The rear grip face of a traditional pocket knife, sold as a gift, must feel warm, show no fastener and leave room for an engraved name. It covers a flat steel plate, 110 mm long with the eye at its far end, and total thickness allows it 4.6 mm. From the butt, with x toward the front, rivets at (3.5, 95), (3.5, 10.3), (-10.5, 45.5) and (-6, 17.5) stand 1.4 mm proud of the plate, on rings 4.5 mm across. Thumbnails reach tools at (12.7, 46), (-9, 76) and (-11.7, 76), so those places stay open, as does the eye's 3.4 mm hole at (-0.7, 107). It is carried in damp pockets and gripped hard to pull corks; 50,000 a year.

Rosewood gives the warm, traditional grip, and oil protects it from damp. The scale is routed from a planed board with the grain along the handle, sanded, and oiled everywhere but on its glue face.

Glue leaves the outside plain. Four blind pockets, 5 mm across and 1.8 mm deep, fit over the rivets and locate the scale while the glue sets. They clear the rings by 0.25 mm all round and the heads by 0.4 mm.

At 3.5 mm thick, 1.7 mm of wood remains over the pockets, so they don't show. A 1.2 mm chamfer round the outer face eases the grip.

The front edge dips to about x = 9, and a long cutout opens the back edge, so that a nail reaches all three tools. The tip ends at y = 105.1, just short of the eye's hole. The inside curves are large enough for a small router cutter.

CAD program (CadQuery, mm):

```python
"""Rear scale."""

import cadquery as cq

SCALE_T = 3.5
TOP, BOTTOM, BACK, ANCHOR = (3.5, 95), (3.5, 10.3), (-10.5, 45.5), (-6, 17.5)
PINS = [TOP, BOTTOM, BACK, ANCHOR]
POCKET_D, POCKET_DEPTH = 5, 1.8
SCALE_CHAMFER = 1.2
BUTT = [(-15.2, 39, 60), (-12.3, 19.5, 100), (-5.1, 1.3, 8), (0.5, 0, 5), (7.4, 0.7, 7)]
FRONT_EDGE = [(11, 9, 40), (12.9, 18.6, 4), (9.7, 36, 130), (9, 57, 130), (11.6, 77, 100), (13, 85.1, 13),
              (11.3, 94.5, 25), (5.2, 102.5, 10)]
APEX = [(-0.5, 106.3, 3.5)]
GUARD = [(-6, 99.5, 30), (-9.4, 93, 3.5), (-3.5, 86.7, 10)]
CUTOUT = [(-6.4, 68, 120), (-7.8, 55, 9), (-14.3, 50.9, 2.5)]
SCALE = BUTT + FRONT_EDGE + APEX + GUARD + CUTOUT


def outline(corners):
    """A face inside rounded corners."""
    points = [corner[:2] for corner in corners]
    sketch = cq.Sketch().polygon(points + points[:1])
    for x, y, radius in corners:
        sketch = sketch.reset().vertices(cq.selectors.NearestToPointSelector((x, y, 0))).fillet(radius)
    return sketch.reset()


wood = (
    cq.Workplane("XY")
    .placeSketch(outline(SCALE))
    .extrude(-SCALE_T)
    .faces("<Z")
    .edges()
    .chamfer(SCALE_CHAMFER)
)

# pockets over the collars
pockets = cq.Workplane("XY").pushPoints(PINS).circle(POCKET_D / 2).extrude(-POCKET_DEPTH)

result = wood.cut(pockets)
```
